The moving core of a small 24 V AC solenoid opens and shuts a pilot port in water. Heights are from the floor under the port.

- Port: a raised seat with a 1.8 mm land at 1.2; its cone widens to 3.2 mm at the floor.
- Sealing tip: a rubber disc, 5.5 mm across and 2 mm thick, pressed 0.2 mm onto the land. It must stay in without glue and have room to swell.
- Tube: 10 mm bore above 11, 13 mm below.
- Fixed pole: its face is at 31.1; stroke 1 mm.
- Return spring: 11.5 mm outside, 10.3 mm inside, from a step at 11 down to a shoulder at 2.1.
- The field has to lift it against 3.2 N of water and spring, so the magnetic gaps should be small.
- 20,000 a year.

It carries the field and lies in water, so I turn it from 430, a magnetic stainless steel. At 9.8 mm it has 0.1 mm a side in the tube: a small magnetic gap, but room for water to pass as it moves.

With the port shut the body starts at 0.6 and is 29.5 mm long, which leaves the 1 mm stroke below the pole. A 12 mm collar, 1.5 mm thick, puts the spring's shoulder at 2.1. The upper end is flat to meet the pole.

The tip snaps through a 4.2 mm lip, 0.4 mm thick, into a 6 mm pocket. The disc fills 5.5² / 6² = 84 % of it, so it can swell sideways instead of bulging toward the port. The lip reaches down round the seat, whose cone is 2.5 mm across there, so metal doesn't touch it.

The model, in OpenSCAD:

```openscad
// Armature. z = 0 is its lower end, 0.6 above the floor under the port when the port is shut.

$fn = 96;

armature_d = 9.8;
armature_l = 29.5;
armature_collar_d = 12;
armature_collar_t = 1.5;
pole_chamfer = 0.2;
tip_t = 2;
tip_pocket_d = 6;
tip_lip_d = 4.2;  // keeps the tip in the armature
tip_lip_t = 0.4;

core = armature_d / 2;
collar = armature_collar_d / 2;
pocket = tip_pocket_d / 2;
lip = tip_lip_d / 2;
floor_z = tip_lip_t + tip_t;

module armature() {
    rotate_extrude()
        polygon([
            [0, floor_z], [pocket, floor_z], [pocket, tip_lip_t], [lip, tip_lip_t], [lip, 0], [collar, 0], [collar, armature_collar_t],
            [core, armature_collar_t], [core, armature_l - pole_chamfer], [core - pole_chamfer, armature_l], [0, armature_l],
        ]);
}

armature();
```
